The left shank of our exoskeleton hangs from the knee drive and carries the ankle. Please design the link. Datum: knee axis, x backward, y up, z outward from the link's inner face.

At the knee, the drive's 60 mm hub seats at z = 6, with eight M4 screws and three 4 mm dowels on a 46 mm circle: the dowels above, in front of and below the axis, the screws every 45° from 22.5° off x. A spacer on the bearing's inner ring, 60 to 65 mm across, bears at z = 11.1. The fixed 88 mm clamp ring starts at z = 10.5. A lug on it, 20° wide, reaches in to z = 6 outside a radius of 35.5 mm. With the knee straight it stands 45° up from the front, and it must stop the knee at 2° over straight and at 115° of bend. An M5 cable gland screws into the plate at radius 17.5, straight behind the axis, and an M3 screw shuts a grease hole on the axis. The ring's eight screws, on an 83 mm circle at the same angles as the hub's, must stay within a key's reach where possible.

Below, the ankle's plate lies on z = 13, with M5 threads at x = 24, 45 and 65 mm above the ankle axis. The top of the foot's ankle socket is 44 mm below that axis when the foot is level. Knee to ankle: 360 to 420 mm in steps of 10. A calf cuff bolts to the inner face at x = 24, y = -125, -165 and -205, with M5.

Knee torque peaks at 96 N m, and standing on one leg adds 40 N m of sideways bending. Ten a year, in sweat and rain.

This is a torque plate and an adjustable bar in one. I mill both from a single piece of 7075, so no joint has to pass 96 N m between them, and anodise it.

The plate is 86 mm across and 10 mm thick, which leaves 0.5 mm to the clamp ring. A 60 mm recess centres the hub and leaves a 6 mm web. There each dowel takes 96 / (3 × 0.023) = 1.4 kN, or 58 MPa of bearing pressure. A raised ring, 65 mm across, meets the spacer. A cut-out in the rim gives the lug its travel, and its ends are the stops. Notches in the rim let a key through to the ring's screws, except where the neck leaves.

The bar is 32 x 13 mm. Through a 5.2 mm hole, 96 N m gives about 45 MPa, and 40 N m sideways adds about 55. Two screws 20 mm apart and seven lengths need nine holes at 10 mm pitch, from 295 to 375 mm below the knee. The bar ends at 385. Its long edges are chamfered 1.5 mm, since it lies along a leg. The two M3 threads in its front edge, 230 and 320 mm below the knee, hold nothing and should be left out.

CAD program (CadQuery, mm):

```python
"""Left shank link. The origin is on the knee axis, 4 mm outward from the inner face: z here is the brief's z less 4."""

import math
import cadquery as cq

INDEX = 10
KNEE_OVER = 2
KNEE_BEND = 115
HEAD_D, PLATE_D, PLATE_FACE, PLATE_TOP, HUB_Z = 88, 86, -4, 6, 2
PLATE_PCD = 46
PLATE_SCREWS = 8
GLAND_R = 17.5
RIM_NOTCH = 4.6
HUB_DOWEL_SLIP = 4.02
CROSS_ID = 60
CROSS_Z = 8
CROSS_CLEAR_D, CROSS_BOSS_D = 71, 65
CROSS_SPACER, CROSS_PINCH = 0.9, 0.02  # the spacer is ground to suit each bearing, so that the plate pinches the inner ring
RING_SCREWS = 8
STOP_R, STOP_Z, STOP_HALF = CROSS_CLEAR_D / 2, 2, 10  # the lug bears on 30 mm2
KNEE_STOP = 135
BAR_X, BAR_W, BAR_T, BAR_END, BAR_EDGE = 24, 32, 13, 385, 1.5  # its end clears the ankle socket at the shortest setting
BAR_TOP = PLATE_FACE + BAR_T
SHANK_HOLES = 9
BAR_THREADS = (-230, -320)
CUFF_Y = {"Thigh": -200, "Shank": -165}
CUFF_PITCH = 40
PITCH = {2: 0.4, 2.5: 0.45, 3: 0.5, 4: 0.7, 5: 0.8, 6: 1, 10: 1.5}
CLEAR = {2: 2.4, 2.5: 2.9, 3: 3.4, 4: 4.5, 5: 5.5, 10: 11}
LEAD_IN = 0.4


def polar(r, angle):
    return r * math.cos(math.radians(angle)), r * math.sin(math.radians(angle))


def circle_of(pcd, count, start=0):
    return [polar(pcd / 2, start + 360 * k / count) for k in range(count)]


def contour(circles, z):
    """The outline at height z of a line drawn taut anticlockwise round circles (x, y, r); a negative radius is a hollow."""
    rings = [(cq.Vector(x, y), r) for x, y, r in circles]
    spans = []
    for (a, ra), (b, rb) in zip(rings, rings[1:] + rings[:1]):
        way, lean = (b - a).normalized(), (ra - rb) / (b - a).Length
        out = way * lean + cq.Vector(way.y, -way.x) * math.sqrt(1 - lean ** 2)
        spans.append((a + out * ra, b + out * rb))
    outline = cq.Workplane("XY", origin=(0, 0, z)).moveTo(spans[0][0].x, spans[0][0].y)
    for (_, end), (onward, _) in zip(spans, spans[1:] + spans[:1]):
        outline = outline.lineTo(end.x, end.y)
        if (onward - end).Length > 1e-6:
            outline = outline.tangentArcPoint((onward.x, onward.y), relative=False)
    return outline.close()


def pins(points, d, z0, z1):
    return cq.Workplane("XY", origin=(0, 0, z0)).pushPoints(points).circle(d / 2).extrude(z1 - z0)


def tap(body, mouth, points, d, depth):
    """A blind thread, with its core hole three pitches deeper."""
    thread = mouth.pushPoints(points).circle(d / 2).extrude(depth)
    core = mouth.pushPoints(points).circle((d - PITCH[d]) / 2).extrude(depth + 3 * PITCH[d])
    return body.cut(thread).cut(core)


def seat(d, z0, z1, lead_in):
    """A bore with a lead-in."""
    r = d / 2
    return (
        cq.Workplane("XZ")
        .polyline([(0, z0), (r, z0), (r, z1 - lead_in), (r + lead_in, z1), (0, z1)])
        .close()
        .revolve(360, (0, 0), (0, 1))
    )


AXIS = [(0, 0)]
PLATE_HOLES = circle_of(PLATE_PCD, PLATE_SCREWS, 22.5)


def hub_dowels(gland):
    """Three dowels carry the torque from the hub to its plate, and let the plate go on one way only."""
    return circle_of(PLATE_PCD, 4, gland)[1:]


def cuff_screws(x, y):
    return [(x, y + k * CUFF_PITCH) for k in (1, 0, -1)]


def output_plate(body, first, last, neck):
    """The face that takes a drive's hub; the stop lug runs in its rim from the first angle to the last, and the link leaves at the neck's."""
    boss = CROSS_Z - CROSS_SPACER + CROSS_PINCH
    notches = [at for at in circle_of(PLATE_D - 1, RING_SCREWS, 22.5) if math.dist(at, polar(PLATE_D / 2, neck)) > PLATE_D / 2]
    a, b, corner = first - STOP_HALF - 0.05, last + STOP_HALF + 0.05, math.degrees(math.asin(2.2 / (STOP_R - 0.2)))
    track = [(*polar(STOP_R - 0.2, a + corner), 2.2), *[(*polar(HEAD_D / 2 + 2, a + (b - a) * k / 6), 0) for k in range(7)],
             (*polar(STOP_R - 0.2, b - corner), 2.2), (0, 0, 2.5 - STOP_R)]
    return (
        body.union(pins(AXIS, CROSS_BOSS_D, PLATE_TOP, boss))
        .cut(seat(CROSS_ID, HUB_Z, boss, LEAD_IN))
        .cut(pins(PLATE_HOLES, CLEAR[4], PLATE_FACE, HUB_Z))
        .cut(pins(hub_dowels(0), HUB_DOWEL_SLIP, PLATE_FACE, HUB_Z))
        .cut(pins(AXIS, 3, PLATE_FACE, HUB_Z))  # grease hole, shut by the centre screw
        .cut(pins([(GLAND_R, 0)], 5, PLATE_FACE, HUB_Z))
        .cut(pins(notches, RIM_NOTCH, PLATE_FACE, PLATE_TOP))  # a key reaches the ring's screws through them
        .cut(contour(track, STOP_Z - 0.5).extrude(PLATE_TOP - STOP_Z + 0.5))
    )


front, back = BAR_X - BAR_W / 2, BAR_X + BAR_W / 2
link = (
    contour([(0, 0, PLATE_D / 2), (front - 40, -82, -40), (front + 6, 6 - BAR_END, 6), (back - 6, 6 - BAR_END, 6), (back + 200, -70, -200)], PLATE_FACE)
    .extrude(BAR_T)
    .faces(">Z")
    .edges()
    .chamfer(BAR_EDGE)
    .cut(seat(HEAD_D + 4, PLATE_TOP, BAR_TOP, BAR_EDGE))
)
link = output_plate(link, KNEE_STOP - KNEE_BEND, KNEE_STOP + KNEE_OVER, 290)
link = link.newObject(link.faces("<Z").val().outerWire().Edges()).chamfer(BAR_EDGE)
link = link.cut(pins([(BAR_X, (k + 1) * INDEX - BAR_END) for k in range(SHANK_HOLES)], 5.2, PLATE_FACE, BAR_TOP))
link = tap(link, cq.Workplane("XY", origin=(0, 0, PLATE_FACE)), cuff_screws(BAR_X, CUFF_Y["Shank"]), 5, 7.5)
link = tap(link, cq.Workplane("YZ", origin=(front, 0, PLATE_FACE + BAR_T / 2)), [(y, 0) for y in BAR_THREADS], 3, 5)

result = link
```
